Closing the idler end of a clean-room belt axis, this piece also anchors the belt's tension: an M5 screw on the middle line, 23 mm above the base's underside, pulls the idler fork toward it with 1,200 N. From the base's end face, middle line and underside, it meets two M4 threads at ±78.5, height 6.5; nut slots in both sides at height 31, which must stay open to M3 nuts; the side covers' 4 mm lands, whose tops are at 78, with M4 screws at ±62, 10 mm inward; a 106 mm wide sealing strip at height 78 with M4 screws at ±40, also 10 inward; and two 16 mm buffers with M5 studs at ±41, height 52, seated 20 mm inward. A G1/4 suction elbow goes on the outside, the body is 170 wide and 78 high, a bed shoulder 4 mm high may stand 84.2 from the middle, and 400 are needed yearly.

The belt pulls this cap against the base, so in normal running the two M4 screws at its foot only keep it in place. When the buffers are hit, the covers' screws at the top help to hold it. It is milled from 6061-T6 plate: a 10 mm wall with a 20 mm deep boss on its inner face. That one boss carries the strip's end, both covers' lands and the buffers, so their heights come from one piece.

The tension screw's head sits 5 mm deep, on the 5 mm that is left. 1,200 N under an M5 head, about 33 mm², is 36 MPa, which the aluminium bears.

The suction port lies at 58 mm from the middle, height 57, and its drill runs on through the boss to the inside. Notches 8 mm deep and 6.5 mm high let nuts into the side slots. The foot stands 0.5 mm above the bed, and its lower corners are set back to 83.8 mm, so that the cap touches neither bed nor shoulder.

The part in build123d (millimetres):

```python
"""Idler cap."""

import math
from build123d import *

UP = (0, 0, 1)
FRONT = (1, 0, 0)
BACK = (-1, 0, 0)
BELOW = (Align.CENTER, Align.CENTER, Align.MAX)
G14 = 13.16  # ISO 228 G1/4
PITCH = {3: 0.5, 4: 0.7, 5: 0.8, 8: 1.25, G14: 1.337, 16: 1.5}
TAP_DRILL = {3: 2.5, 4: 3.3, 5: 4.2, 8: 6.8, G14: 11.8, 16: 14.5}
CLEARANCE = {3: 3.4, 4: 4.5, 5: 5.5}
COUNTERBORE = {3: 6, 4: 8, 5: 10}
SEAT = {3: 3.3, 4: 4.4, 5: 5.4}  # depth of a counterbore


def grid(xs, ys, zs):
    return [(x, y, z) for x in xs for y in ys for z in zs]


def both(size, middle=0):
    return middle - size, middle + size


WIDTH = 170
BODY_H = 78
HALF_W = WIDTH / 2
DATUM_H = 5
END_LIFT, END_STEP, END_STEP_R = 0.5, 1.2, 8.5  # the cap stays clear of the bed and of its shoulder
SLOT_Z = 31
COVER_CHAMFER = 3
LAND_T = 4
CLAMP_W = 20
CLAMP_SCREW_Y = 40
LAND_SCREW_Y = 62
BOSS_L, BOSS_Y, BOSS_Z, BOSS_R, CROWN_Y, ARCH_Y, ARCH_Z = CLAMP_W, 74.5, 42, 3.5, 43.5, 32, 70
STRIP_HOLES = grid([BOSS_L / 2], both(CLAMP_SCREW_Y), [BODY_H])
LAND_HOLES = grid([BOSS_L / 2], both(LAND_SCREW_Y), [BODY_H - LAND_T])
BUFFER_HOLES = grid([BOSS_L], both(41), [52])
BOSS_THREAD, LAND_THREAD, BUFFER_THREAD = 9.5, 7.5, 11.5
CAP_T, CAP_EDGE = 10, 1
RECESS_Y, RECESS_H, RECESS_DEPTH, RECESS_R = 48, 21, 5, 3
NOTCH_DEPTH, NOTCH_H = 8, 6.5
CAP_SCREWS = grid([-CAP_T], both(78.5), [6.5])
TENSION_SCREW = (-CAP_T, 0, 23)
PORT = (-CAP_T, 58, 57)  # suction port, ISO 228 G1/4
PORT_THREAD = 10


def on(points, normal):
    """A place at each point of a face, with z out of the face."""
    return [Plane(origin=p, z_dir=normal).location for p in points]


def pilot_depth(size, thread):
    return thread + 2.5 * PITCH[size]


def holes(points, normal, d, depth):
    with Locations(*on(points, normal)):
        Cylinder(d / 2, depth, align=BELOW, mode=Mode.SUBTRACT)


def tapped(points, normal, size, thread):
    """Blind threads, with the tap drill running on below them."""
    holes(points, normal, TAP_DRILL[size], pilot_depth(size, thread))
    holes(points, normal, size, thread)


def counterbored(points, normal, size, through, seat=None):
    holes(points, normal, CLEARANCE[size], through)
    holes(points, normal, COUNTERBORE[size], seat or SEAT[size])


def mirrored(half):
    """A closed outline from its right half, which runs from the middle line back to it."""
    return half + [(-u, v) for u, v in reversed(half)]


def corners(sketch, *points):
    return [v for v in sketch.vertices() if any(math.hypot(abs(v.X) - abs(u), v.Y - w) < 0.01 for u, w in points)]


def boss_section():
    """An arch that carries the strip's end, the covers' lands and two buffers."""
    under = BODY_H - LAND_T
    with BuildSketch(Plane.YZ) as boss:
        Polygon(*mirrored([(ARCH_Y, ARCH_Z), (ARCH_Y, BOSS_Z), (BOSS_Y, BOSS_Z), (BOSS_Y, under), (CROWN_Y, under), (CROWN_Y, BODY_H)]), align=None)
        fillet(corners(boss, (CROWN_Y, under)), BOSS_R)
        fillet(corners(boss, (ARCH_Y, ARCH_Z)), BOSS_R + 1)
    return boss


def end_outline(height):
    with BuildSketch(Plane.YZ) as outline:
        with Locations((0, END_LIFT)):
            Rectangle(WIDTH, height - END_LIFT, align=(Align.CENTER, Align.MIN))
        chamfer(corners(outline, (HALF_W, height)), COVER_CHAMFER)
        with Locations(*[(y, 0) for y in both(HALF_W - END_STEP + END_STEP_R)]):  # set back behind the base's datum faces
            SlotCenterToCenter(2 * (DATUM_H + END_LIFT), 2 * END_STEP_R, rotation=90, mode=Mode.SUBTRACT)
    return outline


def add_boss():
    extrude(boss_section().sketch, BOSS_L, dir=FRONT)
    tapped(STRIP_HOLES, UP, 4, BOSS_THREAD)
    tapped(LAND_HOLES, UP, 4, LAND_THREAD)
    tapped(BUFFER_HOLES, FRONT, 5, BUFFER_THREAD)


with BuildPart() as cap:
    extrude(end_outline(BODY_H).sketch, CAP_T, dir=BACK)
    chamfer(cap.faces().sort_by(Axis.X)[0].edges(), CAP_EDGE)
    add_boss()
    with BuildSketch(Plane.YZ.offset(-CAP_T)):
        RectangleRounded(2 * RECESS_Y, 2 * RECESS_H, RECESS_R)
    extrude(amount=RECESS_DEPTH, mode=Mode.SUBTRACT)
    with BuildSketch(Plane.YZ.offset(-CAP_T)):  # nuts pass here into the side slots
        with Locations((-HALF_W, SLOT_Z), (HALF_W, SLOT_Z)):
            SlotOverall(2 * NOTCH_DEPTH, NOTCH_H)
    extrude(amount=CAP_T, mode=Mode.SUBTRACT)
    counterbored(CAP_SCREWS, BACK, 4, CAP_T)
    counterbored([TENSION_SCREW], BACK, 5, CAP_T, RECESS_DEPTH)
    holes([PORT], BACK, TAP_DRILL[G14], CAP_T + BOSS_L)
    holes([PORT], BACK, G14, PORT_THREAD)

result = cap.part
```
